- Stiffens the welded foot of a robot's mast, in the corner between an upright plate and its base.
- Datum: that corner, with y back from the upright's rear face and z up from the base.
- Upright: 160 wide, 122 high, 6 mm thick. A weld bead runs along its lower edge.
- Base: reaches back to y = 26.
- One stands 58 mm to each side of the middle. Screw tips come through the upright 70 mm out, and cables rise in the middle.
- The mast drops over the foot from above. Its rear wall then stands at y = 20, from z = 46 up.
- Worst load: 200 Nm bending the upright about its lower edge, shared by upright and both gussets.
- 100 a year.

The upright alone would carry 200 Nm at 208 MPa, close to yield, and it would be limp. Depth is what helps, but the mast's rear wall allows only 20 mm. I use 19.

Two 6 mm gussets of that depth raise the second moment of area from 2,900 to about 37,300 mm⁴ where they meet the base, 13 times. The stress at their rear edge is 200,000 x 19.8 / 37,300 = 106 MPa. S235 welds readily to a steel foot. Each piece is a flat laser blank with no bend, coated with the finished foot.

It is 114 mm high, 8 mm short of the upright's top. The full depth runs to half height, then tapers to 8 mm, because the bending in the foot falls as the mast's screws take it over. The inner corner is cut off by 6 mm to clear the bead between upright and base.

The part in CadQuery (millimetres):

```python
"""Foot gusset, drawn flat: x is the brief's y, back from the upright, and y is the brief's z, up from the base."""

import cadquery as cq

FOOT_T = 6
GUSSET = (19, 8, 114)

low, high, h = GUSSET
result = (
    cq.Workplane("XY")
    .polyline([(6, 0), (low, 0), (low, h / 2), (high, h), (0, h), (0, 6)])
    .close()
    .extrude(FOOT_T)
)
```
